- Gives a permanent test point on the exhaust collar of a gas cabinet. One stands above the damper and one below it, so that the duct's suction can be read on both sides.
- Datum: where the tap's axis meets the outside of the collar tube. The tube is 304 stainless, 100 outside with a 2 mm wall. It has an 8 mm hole there, square to the surface.
- Outward, it takes a compression fitting with a G1/8 male stud 7 long and a 14 mm hexagon.
- Nothing may reach into the air stream.
- A flange face lies 36 from the tap's axis. An M5 x 16 screw in line with the tap must lift out of it, which takes 19.
- Load: the spanner on the fitting. The suction is only some hundred pascals.
- Indoors, 5 to 40 C. After a leak the exhaust can carry silane, phosphine or NF3.
- 400 a year.

The tube's own wall can't hold the fitting: 2 mm is only about two turns of G1/8 (2 / 0.907). So a boss carries the thread. It is turned from 304 bar, the tube's own steel, and TIG welded on.

- **Spigot:** 7.9 across and 2 long. It centres the boss in the 8 mm hole for welding and ends level with the tube's inside, so nothing stands in the air stream.
- **Thread:** 8 deep for a 7 mm stud, so the fitting seats on the end face before it runs out of thread. The core is drilled 10.5 deep to give the thread tap room.
- **Length:** 14 from the shoulder, which holds the core drilling and its point.
- **Outside:** 14, which leaves 2.1 of wall round the thread. The flange screw still lifts out under it.
- **Bore:** 4. It only passes on pressure, so no flow sizes it.

The outer edges are broken 0.3. The tap is passivated together with the welded collar.

CAD program (CadQuery, mm):

```python
"""Collar tap."""

import cadquery as cq

EDGE = 0.3  # broken outer edges
SLIP = 0.1
COLLAR_WALL = 2
TAP_D = 14
TAP_L = 14
G_EIGHTH = 9.73
TAP_CORE = 8.8
TAP_SPIGOT, TAP_BORE = 8, 4
TAP_THREAD = 8
TAP_DRILLED = 10.5


def drilled(d, depth):
    """The room that a drill leaves from z = 0 down, with its point."""
    return (
        cq.Workplane("XZ")
        .polyline([(0, 0), (d / 2, 0), (d / 2, -depth), (0, -depth - 0.3 * d)])
        .close()
        .revolve(360, (0, 0, 0), (0, 1, 0))
    )


tap = (
    cq.Workplane("XY")
    .circle(TAP_D / 2)
    .extrude(TAP_L)
    .faces(">Z")
    .edges()
    .chamfer(EDGE)
    .faces("<Z")
    .workplane()
    .circle((TAP_SPIGOT - SLIP) / 2)
    .extrude(COLLAR_WALL)
    .faces("<Z")
    .edges()
    .chamfer(EDGE)
    .faces("<Z")
    .workplane()
    .hole(TAP_BORE)
    .faces(">Z")
    .workplane()
    .hole(G_EIGHTH, TAP_THREAD)
    .cut(drilled(TAP_CORE, TAP_DRILLED).translate((0, 0, TAP_L)))
)

result = tap
```
